Four equal cylinders push out the extensions of a crane's boom. The first extension bears the most, so it has to stop 200 mm before its cylinder's full stroke. Design what stops it, inside the cylinder.

- Barrel bore 63 mm; rod 44.84 mm.
- Piston on one side. On the other, the gland's end face, a ring from 51 to 57 mm in diameter.
- A 7 mm port in the rod, 40 mm from the piston, must stay open to the space round the rod.
- Push at the stop: 78 kN.
- It must not score the rod's chrome. It works in hydraulic oil.
- One a crane, 400 a year.

A plain spacer on the rod, between piston and gland, shortens the stroke by its own length, so it is 200 mm long. The bore is 45 mm, to slide over the rod. The outside is 58 mm, which leaves 2.5 mm all round to the barrel, far more area than the 7 mm port needs.

The gland's face is the tightest spot: 78 kN on a ring of 509 mm² is 153 MPa. Aluminium 6061-T6 carries that below its yield of about 240 MPa. It is softer than chrome and adds little weight out on the boom.

It is sawn from thicker tube, say 60 x 10 mm, then bored, turned and faced square, as tube from stock is not true enough for a bore only 0.16 mm wider than the rod. Every edge is deburred, the hole's inner one too, to spare the chrome. One 12 mm hole through the wall, 40 mm from an end, lies over the rod's port, with 2.5 mm to spare all round for lining up. The tube is glued to the rod with that end against the piston, or it would turn or slide and cover the port. The glue is oil-proof and goes only on the 25 mm next to the piston, so that none runs into the port.

CAD program (CadQuery, mm):

```python
"""Stop tube. Keeps the first extension, which bears most, further in its boom; its hole lies over the rod's port."""

import cadquery as cq

EXT_RAM_BORE = 63
EXT_RAM_ROD = 45
STOP_TUBE_L = 200
ROD_PORT_AT = 40
PORT_L = 20
PIPE_D = 12

tube = (
    cq.Workplane("XY")
    .circle((EXT_RAM_BORE - 5) / 2)
    .circle(EXT_RAM_ROD / 2)
    .extrude(STOP_TUBE_L)
)

# A hole from +x through the wall
port = (
    cq.Workplane("YZ", origin=(EXT_RAM_BORE / 2, 0, ROD_PORT_AT))
    .circle(PIPE_D / 2)
    .extrude(-PORT_L)
)

result = tube.cut(port)
```
